A battery pack of 70 by 34 by 18 mm and 83 g rides on a robot's back and must come out without tools. Its box is fixed with two 2.2 mm tapping screws, 12 mm to either side of the centre, with heads 1.8 mm high; depths count outward from the robot's back. A separate door rests on the box's rim at 19 mm. At each end the door has a springy latch, 14 mm wide and 1.6 mm thick, whose outer face hangs 41.5 mm from the centre and whose barb, 1.4 mm proud of that face and 11.5 mm wide, must catch at 10.5 mm. Finger and thumb press both latches to open it. The soft pack must not be dented by the screws, nor the latches overbent. We make 3,000 a year.

The latches decide the layout. Each gets a pocket at the box's end, and the pocket's back wall does two jobs: it locates the pack with 0.7 mm of play, and it stops the latch before a strong thumb overbends it.

The barbs catch in windows in the end walls. I run these windows down through the floor, so the mould's cavity forms them and no slide is needed. Fingers press the latches through the same openings.

The pack lies 7 mm up on two long ribs and on collars round the screws, 3.4 mm clear of the heads. Its upper 6 mm stand above the rim, where a hand can grip it.

PC takes the knocks of a fall and the pull of the barbs. Walls are 1.8 mm thick, and the box widens toward the rim by the draft.

CAD program (CadQuery, mm):

```python
"""Battery holder. A box round the pack. At each end a pocket guides one of the door's latches; its back wall locates the pack and stops the latch's travel."""

import math
import cadquery as cq

SHELL = 1.8
DRAFT = 0.6
SLOPE = math.tan(math.radians(DRAFT))
TAP_HOLE = 2.6
DRIVER_HOLE = 5
BATTERY_L = 70
BATTERY_W = 34
BATTERY_PLAY = 0.7
HOLDER_PAD, HOLDER_SCREWS = 7, [(-12, 0), (12, 0)]
BAY_L, BAY_W, BAY_CORNER = BATTERY_L + 13, BATTERY_W + 2 * BATTERY_PLAY, 3
BAY_RIM = 19
BAY_END = BAY_L / 2 + BAY_RIM * SLOPE
DOOR_PLAY = 0.2
CATCH_W = 11.5
CATCH_Z = 10.5
LATCH_W = 14
LATCH_GUARD = 13


def outline(width, height, radius=0, inset=0):
    sketch = cq.Sketch().rect(width - 2 * inset, height - 2 * inset)
    if radius:
        sketch = sketch.vertices().fillet(radius).reset()
    return sketch


def drafted(width, height, start, end, centre=(0, 0), radius=0, angle=DRAFT, inset=0):
    """An outline that narrows by the draft angle from start to end."""
    lean = abs(end - start) * math.tan(math.radians(angle))
    first = outline(width, height, radius, inset)
    last = outline(width, height, radius and max(radius - lean, 0.3), inset + lean)
    return (
        cq.Workplane("XY")
        .placeSketch(
            first.moved(cq.Location((*centre, start))),
            last.moved(cq.Location((*centre, end))),
        )
        .loft(ruled=True)
    )


def latch_windows():
    """The windows in the box's ends in which the door's barbs catch, and through which a finger and a thumb press them."""
    window = drafted(4, CATCH_W + 3 * DOOR_PLAY, CATCH_Z + DOOR_PLAY, 0, (BAY_END + 1.5, 0), angle=-3)
    return window.union(window.mirror("YZ"))


plan, rib = (BAY_L + 2 * SHELL, BAY_W + 2 * SHELL), 1.4
back, guide = BATTERY_L / 2 + BATTERY_PLAY, LATCH_W / 2 + DOOR_PLAY

bay = drafted(*plan, SHELL, BAY_RIM, radius=BAY_CORNER - SHELL, angle=-DRAFT, inset=SHELL * (1 - SLOPE))
for way in (1, -1):
    pocket, centre = (20, 2 * (guide + rib)), (way * (back + 10), 0)
    wall = drafted(*pocket, SHELL, LATCH_GUARD, centre, radius=rib).cut(
        drafted(*pocket, SHELL, LATCH_GUARD, centre, angle=-DRAFT, inset=rib)
    )
    bay = bay.cut(wall).cut(drafted(BATTERY_L - 6, 1.5, SHELL, HOLDER_PAD, (0, way * 9.5), angle=1))

# collars keep the pack off the screw heads
screws = cq.Workplane("XY", origin=(0, 0, SHELL)).pushPoints(HOLDER_SCREWS)
collars = screws.circle(7.8 / 2).extrude(HOLDER_PAD - SHELL, taper=1)
driver_holes = (
    cq.Workplane("XY", origin=(0, 0, SHELL))
    .pushPoints(HOLDER_SCREWS)
    .circle(DRIVER_HOLE / 2)
    .extrude(HOLDER_PAD - SHELL, taper=-1)
)
tap_holes = cq.Workplane("XY").pushPoints(HOLDER_SCREWS).circle(TAP_HOLE / 2).extrude(SHELL)

holder = (
    drafted(*plan, 0, BAY_RIM, radius=BAY_CORNER, angle=-DRAFT)
    .cut(bay)
    .cut(latch_windows())
    .union(collars)
    .cut(driver_holes)
    .cut(tap_holes)
)

result = holder
```
